A camera on a robot's wrist looks out through a hole in its plastic cover. Close that hole with something the camera can see through. It will be wiped often and must keep out dust and splashes (IP54).

All sizes are from the lens axis and the inside face of the cover's floor. The hole is 15.8 mm across at that face. A round collar stands on the floor, 19.2 mm inside at its foot and slightly wider above. The lens is 18 mm across and its front is 4 mm above the floor; leave at least 2 mm before it. Your part goes in from inside, before the camera is covered, and carries no load but a wiping finger. Yearly need: 1,000.

Clear acrylic sheet is already flat and polished on both faces, so only the outline has to be made. A laser cuts it cleanly, and 1,000 discs a year don't justify an optical mould.

The disc is 18.8 mm across. That leaves 0.2 mm all round in the collar, which centres it, and a 1.5 mm ledge round the 15.8 mm hole for the adhesive that seals it.

At 1.5 mm thick it leaves 2.5 mm before the lens. It has no holes or steps, and either face may go outward. Acrylic scratches more easily than glass, but it doesn't shatter over the goods below.

The part in CadQuery (millimetres):

```python
"""Camera window."""

import cadquery as cq

WINDOW_R = 9.4
WINDOW_T = 1.5

result = cq.Workplane("XY").circle(WINDOW_R).extrude(WINDOW_T)
```
